The lower die of a small press lies flush in a track, so that plastic discs, 84 mm across, slide over it. It then lifts two of them 23.1 mm into the upper die.

With the track's top as zero: the track plate is 10 mm thick and has an 85 mm round opening. The die stands on a 40 mm plunger whose end face is at -35 mm, over a shim of nominally 1 mm, which has a 31.5 mm hole. The plunger has a 30 mm seat, 5 mm deep, and an M8 thread in its centre.

The discs must be pressed on their rims only. Force is 10 kN a stroke, 13.4 kN at worst, every 6 seconds for two shifts. No disc may catch on it or fall beside it. Make 20 a year.

Discs slide over this face all day, so it is O1 tool steel, turned, hardened and then ground.

It is 84 mm across, with 0.5 mm of gap in the opening. The 34 mm height fills the space above the shim and does a second job. At full lift the underside is still 0.9 mm below the track plate's lower face, so the opening never stands empty.

The middle is relieved by 1 mm, which leaves a ring from 70 to 83 mm to bear on the rims. Over its 1,560 mm², 13.4 kN gives 8.6 MPa.

A 4 mm pilot centres it on the plunger. The M8 screw's head sits in a 15 mm pocket, 1.5 mm below the face. The inside corners at pilot and pocket are rounded, because sharp ones can crack in the quench.

The part in CadQuery (millimetres):

```python
"""Nest, the lower die. z = 0 is its underside, which lies on the shim; the track's top is at z = 34."""

import cadquery as cq

CLEARANCE = {3: 3.4, 4: 4.5, 5: 5.5, 6: 6.6, 8: 9, 10: 11}
LEAD_IN = 0.5
PART_D = 84
NEST_D = PART_D
NEST_T = 34
PILOT_D = 30
PILOT_H = 4
ROOT_R = 0.5
RELIEF_D, RELIEF = 66, 1  # both dies are relieved in the middle, and bear on the rims
DIE_POCKET = (15, 9.5, 0.8)  # for the screw's head: across, deep, corner radius


def die():
    """Its inside corners are rounded against cracks in the quench."""
    across, deep, corner = DIE_POCKET
    pilot_r = (PILOT_D - 0.02) / 2
    return (
        cq.Workplane("XZ")
        .moveTo(0, -PILOT_H)
        .lineTo(pilot_r - LEAD_IN, -PILOT_H)
        .lineTo(pilot_r, -PILOT_H + LEAD_IN)
        .lineTo(pilot_r, -ROOT_R)
        .tangentArcPoint((ROOT_R, ROOT_R))
        .lineTo(NEST_D / 2, 0)
        .lineTo(NEST_D / 2, NEST_T - LEAD_IN)
        .lineTo(NEST_D / 2 - LEAD_IN, NEST_T)
        .lineTo(RELIEF_D / 2 + 2 * RELIEF, NEST_T)
        .lineTo(RELIEF_D / 2, NEST_T - RELIEF)
        .lineTo(across / 2, NEST_T - RELIEF)
        .lineTo(across / 2, NEST_T - deep + corner)
        .tangentArcPoint((-corner, -corner))
        .lineTo(0, NEST_T - deep)
        .close()
        .revolve(360, (0, 0), (0, 1))
    )


result = die().faces("<Z").workplane(origin=(0, 0, -PILOT_H)).hole(CLEARANCE[8])
```
